The copper neck of a robot's welding torch is live. A silicone sleeve insulates most of it but stops short of the front, where a bare band remains. Cover that band. Sizes in mm, from the neck's front end backward.
- Neck: 16 across.
- Sleeve: 18 across, ends at 14.
- A brass gas diffuser, 19 across, is screwed against the neck's end. An insulator, 22 across, begins 0.5 ahead of it.
- The part slides on from the front before the diffuser, and must not keep the diffuser from seating.
- Surroundings: spatter, radiant heat, up to 250 °C. No load.
- Output: 400 torches a year, plus spares.

Heat and spatter choose the material. PTFE insulates, stands about 260 °C and gives spatter little to stick to. For a plain ring at this volume it is simply turned from rod.

The bare band is 14 mm long. The collar is 13.8 mm, so 0.2 mm stays free when cold and the diffuser seats on copper, not on plastic. At 250 °C the PTFE grows by about 0.5 mm over this length (13.8 mm x 230 K x 0.00017 per K). It then fills the gap and presses on the soft silicone sleeve, which gives way. So the diffuser is always screwed on cold. Its bore of 16.25 mm slides over the neck. The diffuser, 19 mm across, then keeps it from coming off, so it needs no glue or screw.

The outside is 22 mm, level with the insulator in front. That makes the wall 2.9 mm thick. Both outer edges have a 1 mm chamfer.

A groove stays between collar and insulator. It is 0.7 mm wide at its floor, about 2.2 mm at its mouth, where both parts are chamfered, and 1.5 mm deep, down to the live diffuser. Spatter can lodge there and make the outside live, so it is brushed out, with the welding set off, whenever the contact tip is changed.

The part in OpenSCAD (millimetres):

```openscad
// Neck collar. z runs forward along the neck, whose front end is at z = 92; the collar lies from 78 to 91.8.

$fn = 96;

CLAMP_GAP = 0.2;
NECK_D = 16;
NECK_END = 92;
NECK_COLLAR = [22, 78];  // diameter, start

chamfer = 1;
bore = NECK_D + 0.25;

module neck_sleeve() {
    r = NECK_COLLAR[0] / 2;
    start = NECK_COLLAR[1];
    end = NECK_END - CLAMP_GAP;

    rotate_extrude()
        polygon([
            [bore / 2, start],
            [r - chamfer, start],
            [r, start + chamfer],
            [r, end - chamfer],
            [r - chamfer, end],
            [bore / 2, end]
        ]);
}

neck_sleeve();
```
